The left wall of a transformer case, used under canopies, 1,000 a year, carries 1.5 kN from lifting eye to foot, and the eye, levered over the lid by slanted slings, pulls outward with 0.6 kN. Heights are from the ground and depths from the case's middle: the foot has M8 bolts at 45 and 120 mm, 68 mm ahead and 172 mm behind; the eye has M10 bolts at 606 and 676 mm, 30 mm behind; the lid, its underside at 771.5 mm, has M6 screws at 760 mm, 152 mm ahead and behind. Front and rear covers, their inner faces 412 mm apart, take M6 screws at 122, 262 and 642 mm, 11.5 mm in from the wall's outer face, and their sloping tops pass inward at about 667 mm, after a 30 degree swing; 1 and 1 1/4 inch conduits enter the front half through 35 and 44 mm holes, below live parts at 137 mm.

One folded channel can join foot, eye, lid and both covers. It is 1.5 mm DC01 steel, turret-punched, folded and powder-coated, 745 mm tall and 412 mm across.

Two M10 bolts share 1.5 kN, so each bears on the sheet with 750/(10 x 1.5) = 50 MPa, which is low. Bulging under the outward pull is to be tested.

An M6 thread cut in 1.5 mm sheet would have only one and a half turns. The eight screw points therefore get 8.7 mm holes for clinch nuts. The flanges are 20.5 mm wide, which leaves metal on both sides of the nuts.

Each flange has a slit 7 mm high, open at its free edge and 17.5 mm deep. The height lets the cover's slope enter tilted, and the depth takes the slope almost to the wall.

The conduit knockouts are discs set in by 0.8 mm. The larger one ends at 104 + 22 = 126 mm, which is 11 mm below the live parts.

The model, in OpenSCAD:

```openscad
// Left side.

$fn = 96;

SHEET = 1.5;
PLATE = 3;
CLEAR_M8 = 9;  // clearance holes by thread
CLEAR_M10 = 11;
SIDES = [-1, 1];
CASE_W = 521;
CASE_D = 412;
CASE_Z = 25;
SIDE_FLANGE = 20.5;
CASE_X = CASE_W / 2;
HEIGHT = 773;
LID_SCREW_Y = 152;
LID_SCREW_DROP = 13;
SIDE_TOP = HEIGHT - 2 * SHEET;
CLINCH_HOLE = 8.7;  // for self-clinching M6 nuts
KNOCKOUTS = [[-124, 104, 44], [-179, 84, 35]];  // depth (negative ahead of the case's middle), height, diameter: 1 1/4 and 1 inch conduit, below all live parts
KNOCKOUT_STEP = 0.8;
KNEE_Z = 666;
COVER_SCREW_X = 249;
COVER_SCREW_Z = [122, 262, 642];
SLIT_Z = KNEE_Z + 1.5;  // the slope passes through the sides' flanges and reaches from wall to wall
SLIT_H = 7;
SLIT_L = SIDE_FLANGE - 2 * SHEET;
EYE_TOP = 816;
EYE_Y = 30;
EYE_BOLT_DROPS = [140, 210];
FOOT_Y = 52;
FOOT_BOLT_PITCH = 240;
FOOT_BOLT_Z = [45, 120];
eps = 0.01;

// A side lies on its outer face with y upward; hand is -1 on the left and 1 on the right.
hand = -1;

// Upright rectangle on the x axis with its two lower corners rounded.
module trough(width, height, r) {
    hull() {
        for (end = SIDES)
            translate([end * (width / 2 - r), r]) circle(r);
        translate([-width / 2, r]) square([width, height - r]);
    }
}

// Section of a sheet channel with these outside sizes, its back on the x axis.
module channel(width, height) {
    difference() {
        trough(width, height, 2 * SHEET);
        translate([0, SHEET]) trough(width - 2 * SHEET, height, SHEET);
    }
}

// Cutter for a hole through one wall.
module pierce(d) {
    cylinder(d = d, h = 4 * PLATE, center = true);
}

module side_holes() {
    // nuts for the lid and cover screws
    for (end = SIDES) {
        translate([end * LID_SCREW_Y, HEIGHT - LID_SCREW_DROP, SHEET])
            pierce(CLINCH_HOLE);
        for (z = COVER_SCREW_Z)
            translate([end * (CASE_D / 2 - SHEET), z, CASE_X - COVER_SCREW_X])
                rotate([0, 90, 0]) pierce(CLINCH_HOLE);
    }
    // foot bolts
    for (z = FOOT_BOLT_Z, end = SIDES)
        translate([-hand * (FOOT_Y + end * FOOT_BOLT_PITCH / 2), z, 0])
            pierce(CLEAR_M8);
    // eye bolts
    for (drop = EYE_BOLT_DROPS)
        translate([-hand * EYE_Y, EYE_TOP - drop, 0])
            pierce(CLEAR_M10);
}

difference() {
    union() {
        translate([0, SIDE_TOP, 0])
            rotate([90, 0, 0])
                linear_extrude(SIDE_TOP - CASE_Z)
                    channel(CASE_D, SIDE_FLANGE);
        for (k = KNOCKOUTS)
            translate([-hand * k[0], k[1], 0])
                cylinder(d = k[2], h = SHEET + KNOCKOUT_STEP);
    }
    side_holes();
    translate([-CASE_D / 2 - eps, SLIT_Z - SLIT_H / 2, SIDE_FLANGE - SLIT_L])
        cube([CASE_D + 2 * eps, SLIT_H, SLIT_L + eps]);
    for (k = KNOCKOUTS)
        translate([-hand * k[0], k[1], -eps])
            cylinder(d = k[2], h = KNOCKOUT_STEP + eps);
}
```
